- Holds a robot joint's drive module and carries the next link at a right angle.
- Datum: the crossing of the module axis (z) and port axis (x). Neighbouring shells are Ø116.
- The module enters from -z. Its Ø107.9 flange seats at z = -56.6; a sealed Ø89.9 collar goes 7 mm further. Eight M4 screws on a 98 mm circle, first at 22.5°, reach 8 mm past the seat. A Ø4 dowel stands at 56.25°.
- The shell ends at z = -72.9.
- The next link seats at x = 62: Ø108.94 spigot or Ø107.9 turning nose, Ø29.97 pilot, eight M5 threads on a 62 mm circle, first at 22.5° from -z, and a Ø4 dowel on the same circle, toward -z.
- A band of 112 mm bore starts at x = 68.5.
- A 45° cover crosses z at 13, over a gasket squeezed to 1 mm. Its M3 screws lie at -54 and 55.5 up the slope, counted from the slope's point nearest the datum, ±26 across, leaning 22.5° toward z.
- A neighbour's M4 screws (98 mm circle) come out through the port, by a hole that a rubber plug otherwise closes.
- 204 N m peak, IP66.
- 1,500 a year.

The port screws are driven from inside, so the slanted cover opening has to face the port. The body is a mitred Ø116 bend with a filled inner corner and 4.5 mm walls.

Milled from solid, it would start as a block of over 5 kg. At 1,500 a year a permanent die in A356 pays. A sand core forms the hollow, which both the port wall and the module ledge undercut.

The ledge is 12.5 mm thick. Its M4 holes are drilled 10.5 mm deep and stay blind, so water cannot follow the screws. Its Ø90 bore takes the collar's O-ring, and the Ø108 bore before it guides the module with 0.1 mm of play.

The port wall is 8 mm thick, with a Ø30 pilot bore, a Ø109 socket and spot faces that leave 7 mm under the washers. One Ø8 hole lets the neighbour's module screws out as that joint is turned. Sloping lugs carry the cover screws. Small spot faces let the drill start square.

The model, in CadQuery:

```python
"""Large housing."""

import cadquery as cq
from math import cos, radians, sin, tan


class Bolts:
    """A circle of screws or pins: thread size, count, pitch circle and the angle of the first."""

    def __init__(self, m, count, pcd, start=0):
        self.m, self.count, self.pcd, self.start = m, count, pcd, start

    @property
    def spots(self):
        return [polar(self.pcd / 2, self.start + 360 * k / self.count) for k in range(self.count)]


class Ring:
    """A bearing, seal, spacer or magnet ring."""

    def __init__(self, bore, d, width):
        self.bore, self.d, self.width = bore, d, width


class Cap:
    """A cover on a housing's slanted opening, drawn and screwed on along its own z."""

    def __init__(self, rim, lean, screws, screw):
        self.rim = rim  # height at which the cut crosses the joint's axis
        self.lean = lean  # of its z from the cut's normal, toward the joint's axis
        self.screws = screws  # places in the cut: up the slope, across
        self.screw = screw  # thread and length


def polar(r, angle):
    return r * cos(radians(angle)), r * sin(radians(angle))


SLANT = 45  # of the cut through each housing
FIT = 0.03  # clearance of pilots, off the shaft
SPOT_FACE = 1  # cast on inside each port, and cut away under its washers
LEAD_IN = 0.4
GAP = 1  # between parts that turn past each other
LIP_ROOM = 2
GASKET_GAP = 1
LUG_SPOT, LUG_SPOT_DEPTH = 0.5, 0.8  # spot faces on the sloping lugs: over the thread's diameter, and deep on its axis
MARK_D, MARK_DEPTH, MARK_LEN = 2, 0.5, 4  # index notches at the seams
PITCH = {4: 0.7}
CLEAR = {5: 5.5}

# The joint's origin is where its axis meets the axis of its side port;
# z points to the cap, the output looks down, and the port looks along x.
# Housing, band and cap
shell_d = 116
step = 148.4  # between the origins of two coupled housings
port_end = 68.5  # from the origin to the band on the port
throat = 66  # where the filled inner corner begins
band = Ring(112, 117, 7)
cap = Cap(13, 22.5, [(u, v) for u in (-54, 55.5) for v in (-26, 26)], (3, 10))
# Inside of the housing and its port
wall = 4.5
seat_x, port_wall = 62, 7
socket_d, pilot_d = 109, 30
coupling, spot_d = Bolts(5, 8, 62, 22.5), 11
dowel, dowel_len = Bolts(4, 1, coupling.pcd), 10
dowel_out = dowel_len / 2 - 1  # standing out
nose_d, ledge_bore, ledge_t = 108, 90, 12.5
mount_thread = 9.1  # blind, so that no water passes the module screws
lug_d, lug_len = 9, 6
# Output flange
disc_t, ring_pilot, flange_t = 10, 3.2, 22
mount = Bolts(4, 8, 98, 22.5)
mount_dowel = Bolts(dowel.m, 1, mount.pcd, 56.25)
service = Bolts(8, 1, mount.pcd, 110)  # hole in a port, through which the module screws of the joint beyond it come out
# Heights on the joint's axis
out_end = step - port_end - band.width
face_z = seat_x - step
cross_z = face_z + disc_t + GAP
gear_case_z = cross_z - ring_pilot
ledge_z = gear_case_z + flange_t
socket_depth = port_end + band.width - seat_x  # from a port's seat to the far edge of its band
mouth, cast_wall = socket_depth - LIP_ROOM, port_wall + SPOT_FACE


def top(z):
    return cq.Location((0, 0, z))


def under(z):
    return cq.Location((0, 0, z), (180, 0, 0))


# Seat of the housing's side port, z outward
port = cq.Location((seat_x, 0, 0), (0, 90, 0))
# Middle of the slanted cut under the cap, x up the slope
cut_frame = cq.Location((-cap.rim / 2, 0, cap.rim / 2), (0, -SLANT, 0))
# Where the screws cross the cut
cap_screw_frames = [cut_frame * cq.Location((u, v, 0), (0, cap.lean, 0)) for u, v in cap.screws]


def rod(frame, d, length):
    """A cylinder standing on a frame."""
    return cq.Workplane(cq.Plane(frame)).circle(d / 2).extrude(length)


def turned(half, *corners):
    """Solid of revolution about the workplane's y, through corners (diameter, height)."""
    return half.polyline([(d / 2, z) for d, z in corners]).close().revolve(360, (0, 0, 0), (0, 1, 0))


def drill(body, bolts, face, depth, d=None):
    """Holes down from a face: clearance holes, unless a diameter is given."""
    holes = cq.Workplane(cq.Plane(face)).pushPoints(bolts.spots).circle((d or CLEAR[bolts.m]) / 2).extrude(-depth)
    return body.cut(holes)


def tap(body, bolts, face, depth):
    """Blind threads, drilled two pitches deeper."""
    body = drill(body, bolts, face, depth, bolts.m)
    return drill(body, bolts, face, depth + 2 * PITCH[bolts.m], bolts.m - PITCH[bolts.m])


def index_mark(d, angle):
    """Where a cutter stands that notches a rim of diameter d."""
    return Bolts(MARK_D, 1, d + MARK_D - 2 * MARK_DEPTH, angle)


def bend_body(r, throat, down, out):
    """A mitred right-angle bend of radius r with a filled throat; its legs end at z = -down and x = out."""
    far = 2 * (throat + r)
    mitre = cq.Workplane("XZ").polyline([(-far, far), (far, -far), (far, far)]).close().extrude(far, both=True)
    foot = cq.Workplane("XY", origin=(0, 0, -throat))
    side = cq.Workplane("YZ", origin=(throat, 0, 0))

    back = foot.moveTo(0, r).threePointArc((-r, 0), (0, -r)).close().extrude(throat + 2 * r).cut(mitre)
    upper = side.moveTo(-r, 0).threePointArc((0, r), (r, 0)).close().extrude(-throat - 2 * r).intersect(mitre)

    # throat
    half = cq.Face.makeFromWires(
        cq.Workplane("XY", origin=(0, 0, -throat)).moveTo(0, -r).threePointArc((r, 0), (0, r)).close().val()
    )
    slope = cq.Workplane(obj=cq.Solid.extrudeLinear(half, cq.Vector(throat + r, 0, throat + r)))
    slope = slope.cut(cq.Workplane("YZ", origin=(throat, 0, 0)).rect(2 * far, 2 * far).extrude(far))

    body = (
        cq.Workplane("XZ")
        .polyline([(0, 0), (0, -throat), (throat, 0)])
        .close()
        .extrude(r, both=True)
        .union(back)
        .union(upper)
        .union(slope)
    )
    for leg, length in (("YX", down), ("YZ", out)):
        if length > throat:
            body = body.union(cq.Workplane(leg).workplane(offset=throat).circle(r).extrude(length - throat))
        else:
            body = body.cut(cq.Workplane(leg).workplane(offset=length).rect(2 * far, 2 * far).extrude(far))
    return body


def bend_room(floor):
    """The cast hollow of a housing, less the lugs for the cap's screws"""
    room = bend_body(shell_d / 2 - wall, throat - wall * tan(radians(SLANT / 2)), floor, seat_x - cast_wall)
    room = room.faces(">X or <Z").edges().fillet(2)
    for frame in cap_screw_frames:
        room = room.cut(rod(frame * top(-lug_len - GASKET_GAP), lug_d, lug_len + 6))
    return room


def open_for_cap(body):
    body = body.cut(cq.Workplane(cq.Plane(cut_frame * top(-GASKET_GAP))).rect(500, 500).extrude(250))
    for frame in cap_screw_frames:
        body = body.cut(rod(frame * top(2), cap.screw[0], -lug_len - 4))
        lug_mouth = frame * top(-GASKET_GAP / cos(radians(cap.lean)))
        body = body.cut(rod(lug_mouth * top(-LUG_SPOT_DEPTH), cap.screw[0] + LUG_SPOT, 2 * LUG_SPOT_DEPTH))
    return body


def add_port(body):
    """Neck for the band, socket for a joint's nose or an arm's spigot, pilot bore, spot-faced screw holes and dowel hole."""
    shoulder = port_end - seat_x
    body = body.union(rod(port * top(shoulder), band.bore, mouth - shoulder))
    body = body.cut(turned(
        cq.Workplane("ZX", origin=(seat_x, 0, 0)),
        (0, -cast_wall), (pilot_d, -cast_wall), (pilot_d, -LEAD_IN), (pilot_d + 2 * LEAD_IN, 0), (socket_d, 0),
        (socket_d, mouth - LEAD_IN), (socket_d + 2 * LEAD_IN, mouth), (0, mouth),
    ))
    body = drill(body, coupling, port, port_wall)
    body = drill(body, coupling, port * top(-port_wall), SPOT_FACE, spot_d)
    return drill(body, dowel, port, dowel_out + 0.5, dowel.m + FIT)


housing = bend_body(shell_d / 2, throat, out_end, port_end)
housing = housing.cut(bend_room(-ledge_z - ledge_t))
housing = open_for_cap(housing)
housing = add_port(housing)
housing = housing.cut(turned(
    cq.Workplane("XZ"),
    (0, -out_end), (nose_d + 2 * LEAD_IN, -out_end), (nose_d, LEAD_IN - out_end), (nose_d, ledge_z),
    (ledge_bore + 2 * LEAD_IN, ledge_z), (ledge_bore, ledge_z + LEAD_IN),
    (ledge_bore, ledge_z + ledge_t), (0, ledge_z + ledge_t),
))  # seat of the joint module
housing = tap(housing, mount, under(ledge_z), mount_thread)
housing = drill(housing, mount_dowel, top(ledge_z + dowel_out + 0.5), dowel_out + 0.5, dowel.m + 0.1)
housing = drill(housing, service, port, cast_wall + 2, service.m)
housing = drill(housing, index_mark(shell_d, 180), under(-out_end), MARK_LEN, MARK_D)

result = housing
```
